Scale can settle in the cooling jacket of a vacuum pump, so the window in the belly of its iron housing needs a removable closure, 1,000 a year. From the window's centre, on a machined flat 100 mm wide, the opening measures 58 mm along the pump and 44 mm across, with round ends, and four M5 threads lie at ±32 mm along and ±38 mm across. A silencer tube runs 10 mm below the flat, and its mounts leave 52 mm of length behind the centre and 46 mm in front of it; the water is at up to 5 bar and 90 °C.

This is a flat plate, 88 × 92 mm, laser-cut from cold-rolled 304, which needs no coating against the water. The groove and the four 5.5 mm holes are then milled.

The O-ring's middle line encloses 3,250 mm², so 5 bar pushes with 0.5 × 3,250 = 1,620 N, or about 405 N a screw. Across the 76 mm between screw rows that bends the plate by 810 N × (38 − 12) mm = 21 N·m. Over the 480 mm³ left beside the groove this is 44 MPa, which 304 carries easily. The 6 mm thickness also leaves 4 mm of air to the silencer tube.

The groove is in this plate, so the housing's face stays plain. It runs round the window, 4 mm wide and 2.3 mm deep, and squeezes a 3 mm cord by 23%.

The model, in build123d:

```python
"""Lower jacket cover, drawn upside down: the origin is the window's centre on the housing's flat, and Z points down, away from the housing."""

from build123d import *

WINDOW_SEAL = (70, 56)
LID = (88, 92)
LID_T = 6
LID_SCREWS = [(x, y) for x in (-32, 32) for y in (-38, 38)]
GROOVE_W, GROOVE_DEPTH = 4, 2.3  # for a cord of 3, ISO 3601-2
CLEAR = {3: 3.4, 4: 4.5, 5: 5.5, 6: 6.6, 8: 9, 10: 11}
PX = (1, 0, 0)
PZ = (0, 0, 1)
NZ = (0, 0, -1)
ORIGIN = (0, 0, 0)
STAND = (Align.CENTER, Align.CENTER, Align.MIN)
CUT = Mode.SUBTRACT


def drill(places, along, d, depth, point=False, mode=CUT):
    with Locations(*[Plane(p, z_dir=along) for p in places]):
        Cylinder(d / 2, depth, align=STAND, mode=mode)
        if point:
            with Locations((0, 0, depth)):
                Cone(d / 2, 0, 0.3 * d, align=STAND, mode=mode)


def at_z(z, places):
    return [(x, y, z) for x, y in places]


def oval_groove(plane, length, width):
    """For an O-ring, sunk behind the plane."""
    with BuildSketch(plane) as section:
        SlotOverall(length + GROOVE_W, width + GROOVE_W)
        SlotOverall(length - GROOVE_W, width - GROOVE_W, mode=CUT)
    extrude(section.sketch, -GROOVE_DEPTH, mode=CUT)


def jacket_cover_blank():
    with BuildPart(mode=Mode.PRIVATE) as plate:
        with BuildSketch():
            RectangleRounded(*LID, 8)
        extrude(amount=LID_T)
    return plate.part


def jacket_cover_joint():
    oval_groove(Plane(ORIGIN, x_dir=PX, z_dir=NZ), *WINDOW_SEAL)
    drill(at_z(0, LID_SCREWS), PZ, CLEAR[5], LID_T)


with BuildPart() as part:
    add(jacket_cover_blank())
    jacket_cover_joint()

result = part.part
```
